When a robot vacuum stops, or its bin is carried to the waste, dust must not fall back out of the inlet. This part closes the inlet from inside the bin.

Datum: the middle of the window's sill, on the bin's upright front wall.

1. The window is 66 mm wide and 13 mm high, in a wall 1.8 mm thick.
2. Three holes of 2.6 mm go through the wall, 18.8 mm above the sill, at x -22, 0 and 22.
3. A filter frame crosses the chamber 22.5 mm above the sill. Outside the wall there is 2 mm of room.
4. Air flows inward. The part must be well open at 100 Pa and close by itself.
5. It meets dust, hair and rinsing water.
6. It is fitted by hand, without glue.

Make 200,000 a year.

Something that opens at so little pressure has to be its own hinge, because a pin would clog with hair. Silicone stays soft and stands rinsing, which also takes off the dust that clings to it. It is pressed in a heated mould.

The sheet is 69 mm wide and 0.6 mm thick, and laps the window by 1.5 mm at both sides and below. At 60 Pa the air pushes with 60 Pa x 858 mm² = 0.05 N. With a modulus of about 2.5 MPa, that bends the free end by roughly 50°. Without flow it hangs shut.

Its top 4.5 mm is thickened to 1.4 mm, so the flap bends below this band and the band stays flat. The band ends 1.2 mm below the filter frame.

Three pegs, 2.9 mm thick, are pulled through the 2.6 mm holes until their 3.4 mm barbs catch outside. The pegs alone are only 3.2 mm long, and when a barb's widest part reaches the hole, the tip is still 0.8 mm short of the outside, with nothing to grip. So each peg has a tail on its tip, 2 mm thick and 10 mm long, of which 9.2 mm then stands out to pull by. After fitting, the tail is cut off level with the tip, and the pegs stand out by up to 1.4 mm.

CAD program (OpenSCAD, mm):

```openscad
// Inlet flap. Suction bends it open at about 60 Pa.
//
// y is up, with the window's sill at y = 25. z = 0 is the side toward the wall, and z runs into the bin.

$fn = 96;

INLET_WINDOW = [33, 25, 38];  // half width, sill, lintel
FLAP_PEGS = [-22, 0, 22];
FLAP_PEG_Z = 43.8;
PEG_TAIL = 10;  // pulls the peg through its hole, and is cut off level with the tip after fitting
eps = 0.01;

half = INLET_WINDOW[0];
sill = INLET_WINDOW[1];

module rect(x0, x1, y0, y1, r) {
    hull()
        for (x = [x0 + r, x1 - r], y = [y0 + r, y1 - r])
            translate([x, y]) circle(r);
}

// barbed peg with its tail
module peg() {
    rotate_extrude()
        polygon([
            [0, eps],
            [0, -3.2 - PEG_TAIL],
            [1, -3.2 - PEG_TAIL],
            [1, -3.2],
            [1.7, -2.2],
            [1.45, -2],
            [1.45, eps]
        ]);
}

union() {
    linear_extrude(0.6)
        rect(-half - 1.5, half + 1.5, sill - 1.5, FLAP_PEG_Z + 2.5, 1.5);
    linear_extrude(1.4)
        rect(-half - 1.5, half + 1.5, FLAP_PEG_Z - 2, FLAP_PEG_Z + 2.5, 1.5);
    for (x = FLAP_PEGS)
        translate([x, FLAP_PEG_Z, 0]) peg();
}
```
